Each end of a UV-C tube lamp sits in a round lampholder, and this body carries that lampholder on a bent sheet tab: 16 in a tower, 320 a year, in UV-C light and wiped with disinfectant. Along the lamp's axis from the tab, the lamp's cap is at 54 mm; the lampholder is 22 mm across, 23.5 mm high with 3 mm of spring travel (half used), has two M3 threads 15 mm apart in its back, and takes the lamp's 7.6 mm pins from the side. The 2 mm stainless tab is 26 mm wide, ends 7.5 mm outside the axis, bends 55 mm inside it, and has a 7 mm lead hole whose grommet stands 1.5 mm proud; a forced lamp pushes with 100 N, and the main plate lies below the tab's free end. The tab rises from that plate at 13.6 degrees, square to the leaning lamp, and meets the lamp's axis 13 mm along it from the plate; its bend runs 30 degrees off square to the tab, and the lampholder is turned by the same 30 degrees.

Cap and spring fix the height. With the lampholder's seat at 32 mm and the block's top at 52 mm, its face stands 2 mm proud, and still 0.5 mm when pressed right in, so a lamp never lands on the plastic. A 4 mm notch, 8 mm deep, lets the pins in from the side.

100 N at 55 mm from the bend would strain the 26 x 2 mm tab to about 315 MPa. The block therefore reaches 17 mm outside the axis, past the tab's end, and has a threaded insert there for a post down to the plate.

At 320 a year a printer does without a mould. Black ASA is chosen because it stands up to sunlight; its ageing under UV-C is to be watched. The block prints upright, and the recess for the grommet has a 45 degree roof that needs no support.

All screws enter from behind: two into brass inserts, and two up deep wells into the lampholder. The tab covers one well and most of the other.

CAD program (build123d, mm):

```python
"""Holder block."""

import math
from build123d import *

CLEAR = {3: 3.4, 4: 4.5, 5: 5.5, 6: 6.6, 8: 8.5}
INSERT_D = 4
INSERT_HOLE_L = 7.5
TWIST = 135
FOOT_R = 170
TUBE_L = 1198
PIN_ROOM = 8
BLOCK_L, BLOCK_W, BLOCK_H, BLOCK_CORNER, BLOCK_NOSE = 46, 26, 52, 4, 17  # nose: from the tube's axis to the outer end
BLOCK_BOLTS = [(16, y) for y in (-7.5, 7.5)]
SOCKET_D, SOCKET_FLOOR, SOCKET_SCREWS, SOCKET_GRIP, SOCKET_SLOT, SOCKET_PLAY = 22, 32, 15, 10, 3, 0.6
SOCKET_FREE_H, SOCKET_TRAVEL = 23.5, 3
LEAD_HOLE = 5
LEAD_GROMMET_D = 9
LEAD_GROMMET_LIP = 1.5
TAB_SKEW = 30
TAB_SEAT = 13
PROP_L, PROP_FLATS = 15, 5.5  # the post under a block's nose
SOCKET_H = SOCKET_FREE_H - SOCKET_TRAVEL / 2  # a tube presses both its holders in by half their travel
SPAN = TUBE_L + 2 * (TAB_SEAT + SOCKET_FLOOR + SOCKET_H)
LEAN = math.degrees(math.asin(2 * FOOT_R * math.sin(math.radians(TWIST / 2)) / SPAN))
UP = (Align.CENTER, Align.CENTER, Align.MIN)
OVER = Rot(180, 0, 0)
PROP_AT = ((TAB_SEAT - PROP_L) / math.tan(math.radians(LEAN)) - PROP_FLATS / 2) / math.cos(math.radians(TAB_SKEW)), 0  # where a post of that length meets the plate

with BuildPart() as block:
    with BuildSketch():
        with Locations((BLOCK_L / 2 - BLOCK_NOSE, 0)):
            RectangleRounded(BLOCK_L, BLOCK_W, BLOCK_CORNER)
    extrude(amount=BLOCK_H)
    chamfer(block.edges().group_by(Axis.Z)[0] + block.edges().group_by(Axis.Z)[-1], 0.4)
    with Locations((0, 0, BLOCK_H)):
        CounterBoreHole(LEAD_HOLE / 2, (SOCKET_D + SOCKET_PLAY) / 2, BLOCK_H - SOCKET_FLOOR)
    with Locations(*BLOCK_BOLTS, PROP_AT):  # it is screwed on from behind its tab, so these screws need no wells
        Cylinder(INSERT_D / 2, INSERT_HOLE_L, align=UP, mode=Mode.SUBTRACT)
    with PolarLocations(SOCKET_SCREWS / 2, 2, TAB_SKEW):  # the lampholder is screwed on from behind before the block goes on its tab
        with Locations(Pos(0, 0, SOCKET_FLOOR - SOCKET_GRIP) * OVER):
            Cylinder(3.4, SOCKET_FLOOR, align=UP, mode=Mode.SUBTRACT)
            CounterSinkHole(CLEAR[3] / 2, 3.4, SOCKET_GRIP, counter_sink_angle=90)
    recess = LEAD_GROMMET_D / 2 + 0.2  # for the grommet's lip, under a roof that prints without support
    Cylinder(recess, LEAD_GROMMET_LIP, align=UP, mode=Mode.SUBTRACT)
    with Locations((0, 0, LEAD_GROMMET_LIP)):
        Cone(recess, LEAD_HOLE / 2, recess - LEAD_HOLE / 2, align=UP, mode=Mode.SUBTRACT)
    with Locations(Rot(0, 0, TAB_SKEW) * Pos(0, 0, SOCKET_FLOOR + SOCKET_FREE_H - SOCKET_TRAVEL - PIN_ROOM - 0.5)):  # the pins come in through this notch, with the holder pressed right in
        Box(SOCKET_SLOT + 1, BLOCK_L, BLOCK_H, align=(Align.CENTER, Align.MAX, Align.MIN), mode=Mode.SUBTRACT)

result = block.part
```
